A hex key has to draw two clamping jaws together, and this rod does it. Datum: its middle, with distances along its axis.
- Jaws: M8 x 1.25, right-hand on the plus side, left-hand on the minus side; their threads reach from 30.2 to 41 mm when open and from 25.3 to 36.1 mm when locked
- Ends no further out than the backs of the open jaws
- Key: 4 mm hexagon, from either end, 13 N m
- Pull between the jaws when locked: 12.2 kN
- Passage: 8.4 mm bore, no other support
- Axial stop: a fork 2 mm thick, from +8 to +10 mm, with a 6.8 mm wide seat; 0.5 mm of float each way; 2,700 N
- 25,000 lockings with MoS2 paste, 800 rods a year

The rod is turned from 42CrMo4 bar, its threads are cut and its sockets broached, and it is then quenched, tempered and blackened. At 82 mm it ends flush with the open jaws. Each thread starts 24.8 mm from the middle, 0.5 mm before the locked jaw begins.

Between the threads the rod keeps its full 8 mm, apart from two 6.4 mm reliefs where the threads run out and one neck for the fork. The neck is 3 mm wide: 2 mm of fork plus 0.5 mm each way. At 6.2 mm it is the weakest plain section, with 12,200 / 30.2 = 404 MPa of tension, and about 470 MPa with the 6.5 N m that passes on to the far jaw. Tempered steel at around 42 HRC has more than twice that. Large root radii, 1.2 mm in the neck and 0.8 mm in the reliefs, soften the notches under repeated locking. The sockets are 5 mm deep.

The model, in CadQuery:

```python
"""Spindle. Along z: the right-hand thread at +z, the left-hand thread at -z."""

import math

import cadquery as cq

EDGE = 0.3  # broken edges and the mouths of plain holes
SPINDLE_D = 8  # M8, left-hand at -z and right-hand at +z: clockwise, seen from the -z end, locks
SPINDLE_L = 82
SPINDLE_MIDDLE = 44
RELIEF_D = 6.4
RELIEF_W = 2
RELIEF_R = 0.8  # at both ends of the relief
SHOULDER_EDGE = 0.2
RELIEF_FLANK = (SPINDLE_D - RELIEF_D) / 2  # 45 degrees, toward the thread
THREAD_START = SPINDLE_MIDDLE / 2 + RELIEF_W + RELIEF_FLANK
SPINDLE_CHAMFER = 0.8
KEY_AF = 4.05  # socket for a 4 mm hexagon key, ISO 2936
KEY_DEPTH = 5
KEY_PILOT_D = 4.15
KEY_PILOT_DEPTH = 6.5
FORK_X = 9
FORK_T = 2
FLOAT = 0.5  # each way: takes up the quarter pitch by which the threads may start out of step, so both jaws press alike
NECK_D = 6.2
NECK_FLOOR = 1.5
NECK_ROOT_R = 1.2  # at both ends of the floor
NECK_BLEND_R = 0.3  # from the root radius into the shoulder, inside the fork's tumbled edge
NECK_W = FORK_T + 2 * FLOAT

radius, end, shoulder = SPINDLE_D / 2, SPINDLE_L / 2, SPINDLE_MIDDLE / 2

relief = (
    cq.Sketch()
    .polygon([
        (RELIEF_D / 2, shoulder),
        (radius + RELIEF_FLANK, shoulder),
        (radius + RELIEF_FLANK, THREAD_START + RELIEF_FLANK),
        (RELIEF_D / 2, shoulder + RELIEF_W),
        (RELIEF_D / 2, shoulder),
    ])
    .vertices("<X")
    .fillet(RELIEF_R)
    .reset()
)
profile = (
    cq.Sketch()
    .polygon([
        (0, -end),
        (radius - SPINDLE_CHAMFER, -end),
        (radius, -end + SPINDLE_CHAMFER),
        (radius, end - SPINDLE_CHAMFER),
        (radius - SPINDLE_CHAMFER, end),
        (0, end),
        (0, -end),
    ])
    .face(relief, mode="s")
    .face(relief.moved(cq.Location((0, 0, 0), (1, 0, 0), 180)), mode="s")
    .vertices(
        cq.selectors.NearestToPointSelector((radius, shoulder, 0))
        + cq.selectors.NearestToPointSelector((radius, -shoulder, 0))
    )
    .chamfer(SHOULDER_EDGE)
    .reset()
)
spindle = cq.Workplane("XZ").placeSketch(profile).revolve(360, (0, 0, 0), (0, 1, 0))

key_r = KEY_AF / 2 / math.cos(math.pi / 6)
hexagon = [(key_r * math.cos(i * math.pi / 3), key_r * math.sin(i * math.pi / 3)) for i in range(6)]
for side in (1, -1):
    spindle = (
        spindle.copyWorkplane(cq.Workplane(cq.Plane((0, 0, side * end), (1, 0, 0), (0, 0, side))))
        .polyline(hexagon)
        .close()
        .cutBlind(-KEY_DEPTH)
        .pushPoints([(0, 0)])
        .cskHole(KEY_PILOT_D, KEY_PILOT_D + 2 * EDGE, 90, KEY_PILOT_DEPTH)
    )

# neck for the fork
neck = (
    cq.Sketch()
    .rect(radius, NECK_FLOOR + 2 * NECK_ROOT_R)
    .vertices()
    .fillet(NECK_ROOT_R)
    .reset()
    .rect(radius, NECK_W, mode="i")
    .vertices(">Y or <Y")
    .fillet(NECK_BLEND_R)
    .reset()
)
spindle = spindle.cut(
    cq.Workplane("XZ")
    .placeSketch(neck.moved(cq.Location((NECK_D / 2 + radius / 2, FORK_X, 0))))
    .revolve(360, (0, 0, 0), (0, 1, 0))
)

result = spindle
```
